Where the windings of a 400 V motor leave the core, one phase's end turns surround the wires of the phases drawn in later. This part keeps them apart.

Take the motor's axis as datum. The surrounding phase forms a ring, radius 41.5 inside and 10 high. At 0° and 180° it also reaches inward to radius 31.2, over 28° to either side. The later phases' wires rise inside the ring, out to radius 41, anywhere between 32° and 148° and again on the opposite side. Nothing may come nearer the axis than 31.2, because the rotor turns there.

The part goes in by hand before the next phase is drawn in, and is varnished afterwards. It sees up to 130 °C. Each motor has eight places for it, so 400,000 a year.

Only about half a millimetre is free between the ring and the wires inside it, so the insulation has to be film. I use polyester, 0.25 mm thick, which fits that gap and withstands far more than 400 V.

A plain curved strip would guard the ring but leave the sides of the two inward bundles bare. So the strip covers the arc from 30° to 150°, and both its ends turn inward along those angles, between one phase's bundle and the next one's wires. These legs stop at radius 31.2, clear of the rotor. The corners are rounded to 2.5 mm.

The strip is 10 mm wide, the full height of the ring. It is cut flat and then formed hot, so it keeps its shape and stays where it is put until the varnish sets.

The model, in build123d:

```python
"""Phase sleeve. A strip inside the end turns of one phase, round the belts of the other two; its ends turn in between the belts."""

from build123d import *

FILM_T = 0.25
TURNS_BORE = 31.2
TURNS_IN = 41.5
TIER = 10
BELT_ANGLE = 60


def sector(r, start, end):
    """A wedge of the plane between two angles, out past radius r."""
    with BuildSketch() as wedge:
        Polygon((0, 0), *[Vector(2 * r, 0).rotate(Axis.Z, a) for a in (start, (start + end) / 2, end)], align=None)
    return wedge.sketch


SLEEVE_CORNER = 2.5

with BuildPart() as sleeve:
    with BuildSketch() as outside:
        Circle(TURNS_IN)
        add(sector(TURNS_IN, BELT_ANGLE / 2, 180 - BELT_ANGLE / 2), mode=Mode.INTERSECT)
        fillet([v for v in outside.vertices() if Vector(v).length > TURNS_BORE], SLEEVE_CORNER)
        add(offset(outside.sketch, -FILM_T, mode=Mode.PRIVATE), mode=Mode.SUBTRACT)
        Circle(TURNS_BORE, mode=Mode.SUBTRACT)
    extrude(amount=TIER)

result = sleeve.part
```
